- Keeps splash water out of the joint between a laser scanner and the painted steel wall it is screwed to.
- Scanner foot: flat, 74 x 38, with a recess of 24 diameter in its middle for the cables.
- Wall: flat. A cable grommet sits in it at the same middle, with a flange of 23 diameter that stands 2 proud.
- Four M4 screws on 52 x 20 pass through the joint.
- The gap between foot and wall is 1 mm when the screws are tight.
- Outdoors, 0 to 40 °C, sunlight at the edges.
- 200 a year; changes of the scanner type are likely.

A flat ring of EPDM does this: it stands weather, and both faces are flat and stiff. I take 1.2 mm sheet for the 1 mm gap, a squeeze of a sixth, which seals and still lets the scanner sit firmly. Cutting it by laser needs no die, so another scanner costs only a new drawing.

The outline is 72 x 36, 1 mm inside the foot all round, to leave room for the squeezed rubber. That isn't quite enough: rubber keeps its volume, and the ring's 1990 mm² at 1.2 mm are 2390 mm³, while the 1 mm gap under the foot, less recess and screws, holds 2310. So some rubber bulges past the foot's edges, most at the short ends, where the ring is widest. It does the seal no harm, but it holds dirt, and a cloth can't reach it there, as the shell stands only 2 mm beside the scanner. So the outline must come down to 68 x 34. The ring is then 21 mm wide at the short ends, and a fifth of that goes sideways, half of it outward: 2.1 mm, for which there are 3 mm of room. Above and below the middle hole, 4 mm of sealing width remain. The corners have a radius of 3.

The middle hole is 26. It clears the grommet's 23 mm flange, and the scanner's recess of 24, so no lip of rubber hangs into the cables' way. That leaves 5 mm of sealing width at the narrowest place, above and below the hole. The screws pass through 4.5 mm holes.

The part in build123d (millimetres):

```python
"""Scanner gasket."""

from build123d import *

RUBBER_T = 1.2
SCANNER, SCANNER_Z, SCANNER_GRID = (74, 66), (135, 173, 192, 205), (52, 20)  # foot, window, cap, top
CLEAR = {2.5: 2.9, 3: 3.4, 4: 4.5, 5: 5.5, 6: 6.6, 8: 9}
DOWN = (Align.CENTER, Align.CENTER, Align.MAX)
FLIP = Rot(180, 0, 0)


def grid(across, along):
    return [(x * across / 2, y * along / 2) for x in (-1, 1) for y in (-1, 1)]


def spots(face, points, z=0):
    """Places on a face, its z pointing out of the work."""
    return [face * Pos(x, y, z) for x, y in points]


def beneath(face, points, z=0):
    """The same places, seen from the other side."""
    return [place * FLIP for place in spots(face, points, z)]


def drill(places, d, depth):
    with Locations(*places):
        Cylinder(d / 2, depth, align=DOWN, mode=Mode.SUBTRACT)


def slab(size, radius, z=0, at=(0, 0), mode=Mode.ADD):
    """A block with round upright corners, standing on z."""
    with BuildSketch(Plane.XY.offset(z)) as plan:
        with Locations(at):
            RectangleRounded(size[0], size[1], radius)
    extrude(plan.sketch, amount=size[2], mode=mode)


HERE = Location()

with BuildPart() as gasket:
    slab((SCANNER[0] - 2, SCANNER_Z[1] - SCANNER_Z[0] - 2, RUBBER_T), 3)
    drill([FLIP], 26, RUBBER_T)
    drill(beneath(HERE, grid(*SCANNER_GRID)), CLEAR[4], RUBBER_T)

result = gasket.part
```
